- Carries the one-way bearing at the right end of a breaker's cam shaft. The bearing stops the shaft from running back under its closing springs.
- Datum: the shaft's axis, and the outer face of the 4 mm steel frame; outward is positive.
- Bearing: 47 outside, 14 wide, from -7.5 to 6.5. Its outer ring must not turn or creep outward.
- Frame: a 54.5 hole, three M6 threads at 30, 150 and 270 degrees and two 5 mm dowels at -30 and 210, all on a 71 circle. Angles run from the rear upward.
- The bore must line up with a second bearing in the opposite frame, 53 away between centres.
- Loads: 27 N m of backward torque; 1.4 kN radial.
- Room: a rotating arm at -8.5, a ratchet wheel at 8.5.
- 600 a year; 10,000 operations.

A 4 mm frame is too thin to seat a 14 mm bearing, so the bearing gets a turned steel ring with a flange. Everything that matters is round, which makes it a lathe part; the holes follow in a jig that locates in the bore.

The bore is 46.98 for a 47 ring, a light press that keeps the ring from turning. A 1.5 mm lip, open to 42, stops it on the outer side.

The 54 mm body leaves 0.25 mm all round in the frame's hole. Both bearings can therefore be lined up on a mandrel before the dowel holes are reamed through flange and frame. The dowels then carry the torque. They stand 61.5 mm apart: 27 / 0.0615 = 440 N each. The body doesn't touch the frame, so without the screws' grip they carry the radial load too: 1400 / 2 = 700 N each, and up to 1400 x 0.01775 / 0.0615 = 400 N more, because they sit 17.75 mm below the axis. That makes 1540 N at most, or 78 MPa, which a 5 mm steel dowel bears easily.

The 84 mm flange is 4 thick and sits on the frame's face, 0.5 mm from the bearing's middle, so the radial load hardly tilts it. Overall length is 15.5 mm, which leaves 1 mm to the arm and 0.5 to the ratchet wheel. It is zinc plated.

The model, in OpenSCAD:

```openscad
// Bearing housing. x points to the rear, y up, and z outward along the shaft's axis.
// z = 0 is the middle between the two frames; the frame's outer face is z = 30 (CHEEK_OUT).

$fn = 180;
eps = 0.01;

CLEAR_6 = 6.6;
TIGHT = 0.02;
CHEEK_IN = 26;
CHEEK_T = 4;
BEARING_X = 22.5;
CHEEK_OUT = CHEEK_IN + CHEEK_T;
BACKSTOP_D = 47;
BACKSTOP_W = 14;
HOUSING_D = 54;
HOUSING_FLANGE = 15;
HOUSING_FLANGE_T = 4;
HOUSING_DOWEL_D = 5;
HOUSING_SCREWS = [for (angle = [30, 150, 270]) polar(HOUSING_D / 2 + 8.5, angle)];
HOUSING_DOWELS = [for (angle = [-30, 210]) polar(HOUSING_D / 2 + 8.5, angle)];

start = BEARING_X;
flange = CHEEK_OUT;
end = BEARING_X + BACKSTOP_W + 1.5;
bearing = BACKSTOP_D - TIGHT;
width = BACKSTOP_W;
bore = round(bearing) - 5;
lead = 0.4;

function polar(radius, angle) = [radius * cos(angle), radius * sin(angle)];

module drill(diameter, points, start, end) {
    for (p = points)
        translate([p[0], p[1], start])
            cylinder(d = diameter, h = end - start);
}

// A round piece along z, with a lead-in at both ends.
module body() {
    r = HOUSING_D / 2;
    rotate_extrude()
        polygon([
            [bore / 2, start],
            [r - lead, start],
            [r, start + lead],
            [r, flange],
            [r + HOUSING_FLANGE, flange],
            [r + HOUSING_FLANGE, flange + HOUSING_FLANGE_T],
            [r, flange + HOUSING_FLANGE_T],
            [r, end - lead],
            [r - lead, end],
            [bore / 2, end]
        ]);
}

difference() {
    body();
    drill(bearing, [[0, 0]], start - eps, start + width);
    drill(CLEAR_6, HOUSING_SCREWS, flange - eps, flange + HOUSING_FLANGE_T + eps);
    drill(HOUSING_DOWEL_D, HOUSING_DOWELS, flange - eps, flange + HOUSING_FLANGE_T + eps);
}
```
